Battery leads enter a drone's hub from below and are soldered to a board just above. One part must close the entry and keep any tug on the leads away from the solder.

Requirements, measured from the centre of the hole:

- Hole 34 mm across, through a nylon floor and a metal plate, 4.5 mm together.
- Two battery leads, 8.5 mm in diameter, at (4, 9) and (4, -9).
- One payload lead, 4.5 mm in diameter, at (-10, 0).
- The leads are threaded through before they are soldered.
- It goes in by hand from below.
- The board is 15.5 mm above the metal plate.
- The battery leads may warm by 50 K for short spells. Splashes and dust come from below.
- 2,000 a year.

It has to seal, grip and snap in, and that calls for rubber. EPDM stands the weather and the warm leads. It is pressed in a mould with three pins for the lead holes.

A groove 4.5 mm wide takes floor and plate together. Its bottom is 34.5 mm across, 0.5 mm over the hole, so the body is squeezed all round and presses on the leads too. The lips are 37 mm across and 1.5 mm thick. The upper one tapers to 34 mm, so that it enters the hole from below; the lower one stays square and stops against the floor.

Each lead hole is 0.1 mm smaller than its lead. The thinnest rubber, between a battery lead and the groove, is about 3 mm, and 9.6 mm stands between the two battery leads.

The grip alone is too weak to save the solder. The rubber presses on a battery lead with roughly 0.15 MPa over 200 mm², which at a friction of 0.5 holds about 15 N, and a snagged lead can easily pull 100 N. A stop above the plate wouldn't save it either. A collar 5 mm wide round a battery lead would load its soft jacket with 100 N over 134 mm², or 0.75 MPa in shear; the jacket gives about 1 mm before it holds, and by then the solder has the load, unless the lead has that 1 mm to spare. Between such a collar on the upper lip and the board only 9 mm are left, and 1 mm to spare in there means bends of about 2 mm radius, in a lead 8.5 mm thick. So this part can't meet the need alone.

The tug is caught outside, where there is room for slack. The wiring's designer is asked to lead all three leads past the nearest landing leg, a 20 mm tube, which makes each about 60 mm longer, and to list six cable ties, 5 mm wide. After soldering, each lead is tied to the leg with two of them, just below the leg's socket, with 20 mm of slack between ties and grommet. Pulled to 80 N, a tie presses lead and leg together with 160 N; at a friction of 0.3 on two sides that holds about 95 N, and the two ties hold 190 N. That keeps a 100 N tug from the batteries' side off the solder.

A snag between ties and grommet still meets only the grommet's grip once the slack is gone, and there the need isn't met. That stretch, about 100 mm, stays close under the hub, away from the batteries.

CAD program (CadQuery, mm):

```python
"""Hub grommet."""

import cadquery as cq

SHELL_FLOOR = 2.5
PLATE = 2
INLET_R = 47
INLET_PITCH = 18
INLET_HOLE = 34
AUX_R = 33
GROMMET_GRIP = 0.5
MAIN_LEAD = 8.5
AUX_LEAD = 4.5
LEAD_GRIP = 0.1
INLET_CENTRE = INLET_R - 4

hole = INLET_HOLE
wall = SHELL_FLOOR + PLATE
leads = [(AUX_R - INLET_CENTRE, 0, AUX_LEAD), *[(INLET_R - INLET_CENTRE, s * INLET_PITCH / 2, MAIN_LEAD) for s in (1, -1)]]

r, lip = (hole + GROMMET_GRIP) / 2, 1.5
part = (
    cq.Workplane("XZ")
    .polyline([(0, -lip), (hole / 2 + lip, -lip), (hole / 2 + lip, 0), (r, 0), (r, wall), (hole / 2 + lip, wall), (hole / 2, wall + lip), (0, wall + lip)])
    .close()
    .revolve(360, (0, 0, 0), (0, 1, 0))
)
for x, y, d in leads:  # these seal; two cable ties for each lead, on the landing leg, take the tug
    part = part.faces(">Z").workplane(origin=(x, y, 0)).hole(d - LEAD_GRIP)

result = part
```
